Two cargo bays are stacked in a hotel robot, and this level carries the upper one while the lower one's door hangs from it. From the centre (x right, y rearward), 20 mm square uprights pass at (±50,-120) and (±128,20), with 4 mm cross pins to rest on and M5 bracket screws at (±50,-148) and (±128,48). The upper bay brings 150 N through M8 rubber feet at (±68,8) and a lip that stands on the deck at radius 159 to 162, from 56 to 124 degrees; its door track takes M4 screws at radius 167.5 (141 and -46 degrees) and 155 (38 and -2). The lower door turns on a 9 mm pivot at (0,0), geared to a motor with a 10 mm boss at (0,-67.5) and M3 screws 33 x 18 mm about (-8.5,-67.5); position sensors sit at radius 89, at 20 and 123 degrees, each with a 7.4 mm cable sleeve up through the deck, midway between M3 screws 24 mm apart radially, a board on M3 screws 64 x 36 about (66,-70), and cables at (±78,-121). The shell leaves 178 mm radius; 2,000 a year.

The deck is a flat disc of 3 mm S235, 175 mm in radius, laser cut and powder coated. No bend is needed, because the uprights hold it: four 20.6 mm square windows drop over them, and the sheet lies on their cross pins.

Strength is no problem. Half of the 150 N acts 60 mm from an upright, 75 × 60 = 4.5 N m, and on a 100 mm wide strip of 150 mm³ that is 30 MPa. The bay's lip stands up to 140 mm behind the rear uprights. Even if it took all 150 N, that is 21 N m on the 306 mm of sheet beside the windows, 460 mm³, or 46 MPa; S235 yields at 235.

Accuracy matters at two holes only. The door's pivot and the motor's boss set the distance of the gears, so the 9 and 10 mm holes are reamed together in one jig at 67.5 mm. A laser-cut edge alone would leave the mesh to chance.

Three millimetres is little for M4 and M5 threads, so the track and corner brackets get clinch nuts. The board's M3 threads are cut in the sheet. Two 20 mm holes take snap bushings for the cables.

CAD program (CadQuery, mm):

```python
"""Middle deck: level 1 of three that share this program (0 is the floor deck, 2 the head deck). Its underside lies on z = 0."""

import math
import cadquery as cq

CLEAR = {3: 3.4, 4: 4.5, 5: 5.5, 6: 6.6, 8: 9}  # clearance holes by screw
CLINCH = {3: (4.2, 6.3, 1.5), 4: (5.4, 7.9, 2), 5: (6.4, 8.7, 2), 6: (8.7, 11, 4)}  # self-clinching nuts by thread: hole, across, high
DECK_T = 3
BOARD_INSET = 4
PILOT_HOLE = 9
DECK_R = 175
UPRIGHT = 20
UPRIGHTS = [(-50, -120), (50, -120), (-128, 20), (128, 20)]
CORNER_HOLE = 18
GROMMET_HOLE = 20
RISERS = [(-78, -121), (78, -121)]
SENSOR_PORT_D = 8
SUPPORTS = [(-68, 8), (68, 8)]
SUPPORT_THREAD = 8
DOOR_TRAVEL = 85
TRACK_SCREWS = [(167.5, 141), (155, 38), (155, -2), (167.5, -46)]  # radius and angle
ARM_TAB_ANGLES = (66, 90, 114)
MODULE = 1.5
GEAR_TEETH = 72
PINION_TEETH = 18
PINION_Y = -MODULE * (GEAR_TEETH + PINION_TEETH) / 2
LIMIT_R, LIMIT_HOLES, LIMIT_LEAD = 89, 24, 9  # the edge of the door's arm comes under a position sensor two degrees before the door's stop
LIMIT_ANGLES = ARM_TAB_ANGLES[-1] + LIMIT_LEAD, ARM_TAB_ANGLES[-1] - DOOR_TRAVEL - LIMIT_LEAD
DOOR_BOARD_W, DOOR_BOARD_L, DOOR_BOARD_AT = 72, 44, (66, -70)
WORM_BOX_L = 46  # gearbox length
WORM_END = 14.5  # from the shaft to the gearbox's far end
WORM_BOSS = 10  # diameter of the bush round the shaft, h9; it centres the gearbox in a reamed hole
WORM_HX = 33  # fixing holes, along the gearbox
WORM_HY = 18  # fixing holes, across


def polar(r, angle):
    return r * math.cos(math.radians(angle)), r * math.sin(math.radians(angle))


def grid(w, l, at=(0, 0)):
    return [(at[0] + x * w / 2, at[1] + y * l / 2) for x in (-1, 1) for y in (-1, 1)]


MOTOR_HOLES = grid(WORM_HX, WORM_HY, (WORM_END - WORM_BOX_L / 2, 0))
UPRIGHT_FACES = [(x, y + math.copysign(UPRIGHT / 2, y), math.copysign(1, y)) for x, y in UPRIGHTS]  # where the corner brackets lie, and which way they point
CORNER_SCREWS = [(x, y + way * CORNER_HOLE) for x, y, way in UPRIGHT_FACES]
TRACK_HOLES = [polar(r, angle) for r, angle in TRACK_SCREWS]
MOTOR_SCREWS = [(x, PINION_Y + y) for x, y in MOTOR_HOLES]
LIMIT_SCREWS = [polar(LIMIT_R + side * LIMIT_HOLES / 2, angle) for angle in LIMIT_ANGLES for side in (-1, 1)]
DOOR_BOARD_POSTS = grid(DOOR_BOARD_W - 2 * BOARD_INSET, DOOR_BOARD_L - 2 * BOARD_INSET, DOOR_BOARD_AT)

plate = cq.Workplane("XY").circle(DECK_R).extrude(DECK_T)

# a door drive hangs from it; two holes, reamed in one jig, set the centres of its gears
plate = (
    plate.faces(">Z").workplane(origin=(0, 0, 0))
    .pushPoints([(0, 0)]).hole(PILOT_HOLE)  # H7
    .pushPoints([(0, PINION_Y)]).hole(WORM_BOSS)  # H7
    .pushPoints(MOTOR_SCREWS + LIMIT_SCREWS).hole(CLEAR[3])
    .pushPoints([polar(LIMIT_R, angle) for angle in LIMIT_ANGLES]).hole(SENSOR_PORT_D)
    .pushPoints(DOOR_BOARD_POSTS).hole(3)  # M3
    .pushPoints(RISERS).hole(GROMMET_HOLE)
    # a bay stands on it
    .pushPoints(TRACK_HOLES).hole(CLINCH[4][0])
    .pushPoints(SUPPORTS).hole(CLEAR[SUPPORT_THREAD])
    .pushPoints(CORNER_SCREWS).hole(CLINCH[5][0])
)

uprights = (
    cq.Workplane("XY")
    .pushPoints(UPRIGHTS)
    .rect(UPRIGHT + 0.6, UPRIGHT + 0.6)
    .extrude(DECK_T)
    .edges("|Z")
    .fillet(1.5)
)

result = plate.cut(uprights)
```
